A magnetic sensor reads a tape on the floor and steers a tugger by it. It must be held off the steel sheet at the front of the drive unit, because steel close behind it disturbs the field.

Datum: the middle of the sensor's back.
- The sensor is 160 mm wide, 26 mm high and 24 mm deep, weighs 180 g, and has two holes for M4 screws, 50 mm to each side.
- The 2 mm steel sheet has two 4.5 mm holes, 25 mm to each side at the same height, reached from behind.
- Keep at least 6 mm between sheet and sensor.
- The sensor's lead goes through the sheet 73 mm to one side, in a grommet 15 mm across.
- Stay within the sensor's height, as the floor is 30 mm below it.
- 300 a year.

A spacer that a magnet ignores is all that is needed, so the material comes first: aluminium 5052, laser-cut from 8 mm plate. That keeps the sheet 8 mm away and is thick enough to be tapped.

Four M4 threads lie in one row. The inner two take screws from behind the sheet, the outer two take the long screws through the sensor. The two pairs don't share holes, so the sensor can be changed from the front while the bar stays put.

The bar is 26 mm high, like the sensor, and hangs no lower. It is 130 mm long. That puts 13 mm of metal beyond the outer threads and ends 0.5 mm short of the lead's grommet. The edges are tumbled, as the lead passes close by.

The model, in build123d:

```python
"""Sensor bar. Aluminium: it holds the magnetic guide sensor off the steel sheet.

The origin is the middle of the face on the sheet, 8 mm behind the sensor's back; x is vertical, y runs across, and z points to the sensor.
"""

from build123d import *

GUIDE_SCREW_Y = 50
GUIDE_BAR = (26, 130, 8)
BAR_SCREW_Y = 25


def span(x0, x1, y0, y1):
    """Corners of a rectangle."""
    return [(x0, y0), (x1, y0), (x1, y1), (x0, y1)]


def grid(dx, dy, x=0, y=0):
    """Four points about a centre."""
    return span(x - dx / 2, x + dx / 2, y - dy / 2, y + dy / 2)


def outline(points, plane=Plane.XY):
    """A closed sketch through points (u, v); a third number rounds that corner."""
    with BuildSketch() as sketch:
        area = sum(a[0] * b[1] - a[1] * b[0] for a, b in zip(points, [*points[1:], points[0]]))
        Polygon(*[p[:2] for p in (points if area > 0 else points[::-1])], align=None)
        for p in points:
            if len(p) > 2:
                fillet(sketch.vertices().sort_by_distance((*p[:2], 0))[0], p[2])
    return plane * sketch.sketch


def rounded(points, r):
    return [(*p, r) for p in points]


def half_section(*points):
    """Half section of a turned piece through points (diameter, z); a third number chamfers that corner."""
    corners, ring = [], [Vector(p[0] / 2, p[1]) for p in points]
    for k, p in enumerate(points):
        ends = [ring[k] + (q - ring[k]).normalized() * p[2] for q in (ring[k - 1], ring[(k + 1) % len(ring)])] if len(p) > 2 else [ring[k]]
        corners += [(q.X, q.Y) for q in ends]
    return outline(corners, Plane.XZ)


def lathed(*section):
    with BuildPart() as part:
        revolve(half_section(*section), Axis.Z)
    return part.part


def bores(points, d, plane=Plane.XY, depth=None):
    """Hole cutters that enter at plane, against its normal; through, or blind with a drill's point."""
    tip = [(0, -depth - d * 0.3), (d, -depth)] if depth else [(0, -30), (d, -30)]
    return cutters(points, plane, *tip, (d, 0), (0, 0))


def cutters(points, plane, *section):
    tool = lathed(*section)
    return [plane.location * Pos(*p) * tool for p in points]


def cut(*tools):
    add([t for group in tools for t in group], mode=Mode.SUBTRACT)


def level(z):
    return Plane.XY.offset(z)


with BuildPart() as bar:
    extrude(outline(rounded(grid(*GUIDE_BAR[:2]), 3)), GUIDE_BAR[2])
    cut(bores([(0, s * y) for s in (-1, 1) for y in (BAR_SCREW_Y, GUIDE_SCREW_Y)], 4, level(GUIDE_BAR[2])))

result = bar.part
```
